- Holds the manual and wiring diagrams on the inside of a machine's end door: A5 booklets, 148 × 210 mm, up to 20 mm thick together and about 1 kg.
- It is fixed to the back of the door's sheet-steel skin, which forms its rear wall.
- Datum: floor level, on the door's centre line. A stiffener ends at 290 mm and a doubler plate begins at 715 mm. Upright tubes leave 360 mm free on either side.
- The booklets must be easy to grip, and must not fall out when the door swings or slams.
- Some dust; nothing should collect in the bottom.
- One per machine, 40 a year.

The door skin is already the back wall, so the pocket needs only a front, two sides and a floor. All come from one blank of 1.21 mm DC01 with three bends of 1.5 mm inside radius.

It is 210 mm wide, 268 mm high and 28 mm deep. Inside, that leaves 207.6 × 26.8 mm, enough for the 20 mm stack, and the sides rise above the 210 mm booklets, so a slammed door does not throw them out.

A notch in the front edge, 180 mm wide at the top and 100 mm below, dips 70 mm. The booklets show about 13 mm in it, enough to grip.

The floor flap is 5 mm short at each end, and the sides start 5 mm up. The bends therefore do not collide, but the gaps that this leaves at the corners are only about 4 mm wide. Between them a closed floor would be level for 200 mm, and dust would collect on it. Three openings, each 50 mm long and 60 mm between centres, therefore run the floor's whole depth, from the skin through the front bend and 4 mm up the front. Openings only 14 mm deep could be covered by a full 20 mm stack. Four tabs remain, 10 or 15 mm wide: the booklets always stand on at least two, and the little dust that lies on a tab can be wiped into the openings. Two slots, 14 × 80 mm, show what is inside. The free edges are welded to the skin and the whole is powder coated.

The part in CadQuery (millimetres):

```python
"""Document pocket. The origin is the middle of the front's bottom edge, 354 mm above the floor; y is up and z points to the door's skin."""

import cadquery as cq

THIN = 1.21
BEND = 1.5  # inside radius
POCKET_WIDTH = 210
POCKET_HEIGHT = 268
POCKET_DEPTH = 28
POCKET_NOTCH = (180, 100, 70)
POCKET_SLOTS = (122, 14, 80)
POCKET_DRAINS = (60, 50, 4)  # pitch, length and height up the front; they cut the floor and its bend into tabs


def block(width, y0, y1, z0):
    """A block up to the pocket's full depth, centred on x."""
    return cq.Workplane("XY", origin=(0, y0, z0)).box(
        width, y1 - y0, POCKET_DEPTH - z0, centered=(True, False, False)
    )


half, (mouth, throat, dip), (pitch, slot_width, slot_length) = POCKET_WIDTH / 2, POCKET_NOTCH, POCKET_SLOTS
drain_pitch, drain_length, drain_height = POCKET_DRAINS

# front with its two folded sides
sides = (
    block(POCKET_WIDTH, 5, POCKET_HEIGHT, 0)
    .edges("|Y and <Z")
    .fillet(BEND + THIN)
    .cut(block(POCKET_WIDTH - 2 * THIN, 5, POCKET_HEIGHT, THIN).edges("|Y and <Z").fillet(BEND))
)

# folded floor
floor_width = 2 * (half - 5)
floor = (
    block(floor_width, 0, 10, 0)
    .edges("|X and <Y and <Z")
    .fillet(BEND + THIN)
    .cut(block(floor_width, THIN, 10, THIN).edges("|X and <Y and <Z").fillet(BEND))
)

notch = (
    cq.Workplane("XY")
    .polyline([
        (-mouth / 2, POCKET_HEIGHT),
        (-throat / 2, POCKET_HEIGHT - dip),
        (throat / 2, POCKET_HEIGHT - dip),
        (mouth / 2, POCKET_HEIGHT),
    ])
    .close()
    .extrude(THIN)
    .edges("|Z and <Y")
    .fillet(10)
)

slots = (
    cq.Workplane("XY", origin=(0, 14 + slot_length / 2, 0))
    .rarray(pitch, 1, 2, 1)
    .rect(slot_width, slot_length)
    .extrude(THIN)
    .edges("|Z")
    .fillet(5)
)

drains = (
    cq.Workplane("XY", origin=(0, drain_height / 2, 0))
    .rarray(drain_pitch, 1, 3, 1)
    .rect(drain_length, drain_height)
    .extrude(POCKET_DEPTH)
)

result = sides.union(floor).cut(notch).cut(slots).cut(drains)
```
